Please design a stiffener for a ledge in a mobile robot's frame. The ledge is the top of a 2 mm steel side wall, folded outwards; it reaches 50 mm beyond the wall's outer face. The inside of the fold has a radius of 2 mm.

A suspension lever ends under this ledge. At the end of its travel a rubber pad, 20 mm across, pushes up on the ledge 23 mm out from the wall. In the worst case one front wheel hangs over a gap, and the push is about 0.9 kN.

The lever's tail fills the space under the ledge up to 12 mm behind the pad's centre. Your part goes 28 mm behind that centre, measured with the lever level. At the end of its travel the lever has risen by 5 degrees, and the pad's centre is then 10 mm further forward. With the lever level, electronics start 55 mm behind the pad's centre. The frame is welded and painted. Each robot has two such places, so 800 a year.

Alone, the ledge would fail. The push of 0.9 kN at 23 mm gives 21 N m; spread over about 66 mm of 2 mm sheet, that is over 450 MPa, against 235.

A triangular plate under the ledge props it from the wall. I cut it by laser from 6 mm S235, to be welded like the rest. It reaches 46 mm out, nearly to the ledge's edge, and 84 mm down the wall, so that the weld takes the moment over a long leg. The corner is cut off by 5 mm to clear the fold. Below, the plate narrows to a 5 mm foot.

The lever's tail keeps the plate from standing right above the pad. When the pad pushes, the load has to reach the plate's near face through 35 mm of ledge. That is too far: the 66 mm that bear the push end 33 mm from its centre, and the wall is only 23 mm away. So the plate hardly helps, and a ledge of 2 mm would still see over 450 MPa, nearly twice what it bears. I therefore ask the wall's designer to make the wall and its ledge from 3 mm sheet, with the extra 1 mm inwards and upwards so that the lever keeps its room. The 21 N m over 66 mm then give about 210 MPa, against 235. That is a small margin, and it has to be proved by a test with the plate in place. The plate suits the thicker wall: the two faces that it is welded to stay where they are, and its cut corner also clears a fold with an inside radius of 3 mm, which is usual for 3 mm sheet.

The model, in OpenSCAD:

```openscad
// Ledge gusset. Props the ledge behind the place where the lever's tail stops under it.
// Wall and ledge have to be of 3 mm sheet: the push comes 35 mm in front of the plate, too far for it to save a ledge of 2 mm.
// x = 0 is the wall's outer face, z = 0 the ledge's underside, y = 0 the middle of the plate.

$fn = 96;

GUSSET = [46, 84];
LUG_T = 6;

w = GUSSET[0];
h = GUSSET[1];

// Rounds the inner corners of a 2D shape, leaves the outer ones sharp.
module round_inner(r) {
    offset(r = -r) offset(delta = r) children();
}

// Sketch in (x, z), centred on y = 0.
rotate([90, 0, 0])
    linear_extrude(height = LUG_T, center = true)
        round_inner(10)
            polygon([[0, -5], [0, -h], [5, -h], [10, -58], [w, -5], [w, 0], [5, 0]]);
```
